Two long members, one each side, carry a workboat's bow equipment ahead of its hulls. Measure from the middle of the aftmost cross member, forward positive.

- It lies on three 20 mm wide cross members at 0, 212 and 614 mm, and is fixed to each by a bought corner bracket with an M5 screw on its outboard side.
- Near its forward end a 20 mm wide bar crosses on top, centred at 1,066 mm. A 28 mm long bracket stands on the member just ahead of that bar and needs full support.
- The bar's position must stay adjustable.
- Worst load: 100 N straight down on the forward end.
- A gear drive stands just inboard of the starboard member's line, from 131 mm aft of the datum on. It must stay within reach from the side.
- Electric leads will be taped along it.
- Outdoors, wet. 10 a year.

Adjustable M5 fixings on two faces point to slotted profile: nuts slide to where they are wanted, and the member needs no drilling at all. I take 20 x 20 mm 6063-T6 with 6 mm slots and saw it to 1,200 mm.

The forward end lies 1,104 mm from the datum, flush with the end of the 28 mm bracket. The aft end lies 96 mm behind the datum, clear of the drive.

The load decides the section. From the last cross member to the tip is 490 mm, so 100 N gives 49 N m. The slotted section keeps a modulus of about 730 mm³, which makes 67 MPa. That is well under half of what 6063-T6 stands before it yields.

Flat faces between the slots give the tape and leads a good seat.

The model, in CadQuery:

```python
"""Outer rail. z runs forward from its aft end, which lies 96 mm behind the datum."""

import cadquery as cq

BAR, BAR_R, BAR_CORE = 20, 1.5, 4.2
SLOT = ((3.1, 10), (3.1, 8.2), (5.5, 8.2), (5.5, 6.6), (2.8, 3.9))  # one flank, from the face inward
OUTER_RAIL_X = (2, 1202)  # its ends, measured from 98 mm behind the datum


def both_halves(half):
    return [*half, *[(-x, y) for x, y in reversed(half)]]


length = OUTER_RAIL_X[1] - OUTER_RAIL_X[0]

part = (
    cq.Workplane("XY")
    .rect(BAR, BAR)
    .extrude(length)
    .edges("|Z")
    .fillet(BAR_R)
    .cut(cq.Workplane("XY").circle(BAR_CORE / 2).extrude(length))
)

slot = cq.Workplane("XY").polyline(both_halves(SLOT)).close().extrude(length)
for angle in (0, 90, 180, 270):
    part = part.cut(slot.rotate((0, 0, 0), (0, 0, 1), angle))

result = part
```
